We need a barrier that keeps a fuse's arc off the inside of its brass end cap.

It lies against the cap's floor, which is flat to 20.1 mm across inside a 21.15 bore. On its other side a copper cap presses on it with a narrow flat ring, 18.3 to 19.2 across. With everything seated, the two faces are 0.5 apart. In the middle stands a metal flange 8.0 across, which touches the same floor and must not be lifted or pushed aside.

Live copper strips come through openings behind the barrier, from 4.5 mm off the axis outward. During a fault it sees the arc's heat and about 20 bar for some milliseconds. In a long overload it may sit at 200 °C, and it must stay firm enough to remain clamped.

Yearly need: 100,000.

The barrier must insulate beside an arc without charring and must not go soft under the clamp. Mica sheet does both. It is sold in thin sheet and cuts cleanly with a steel-rule die, so the part is a flat ring with no other features.

The thickness is 0.5, to fill the space between the two faces. The outside is 20: it covers the whole clamping ring, which ends at 19.2, yet, when centred, stays on the flat of the cap's floor.

The hole is 8.4. That leaves 0.2 all round the flange, so the disc drops over it without pushing it off centre. The hole's edge is 4.2 from the axis, so the disc still covers the strips, which start at 4.5. The ring between hole and rim is 5.8 wide, ample for die-cutting mica.

The model, in build123d:

```python
"""Pierced disc."""

from build123d import *

DISC_D, DISC_T = 20, 0.5
PLAY = 0.2  # all round the flange
FLANGE_D = 8
DISC_HOLE_D = FLANGE_D + 2 * PLAY
diameter = DISC_D
bore = DISC_HOLE_D
length = DISC_T

with BuildPart() as ring:
    with BuildSketch():
        Circle(diameter / 2)
        Circle(bore / 2, mode=Mode.SUBTRACT)
    extrude(amount=length)

result = ring.part
```
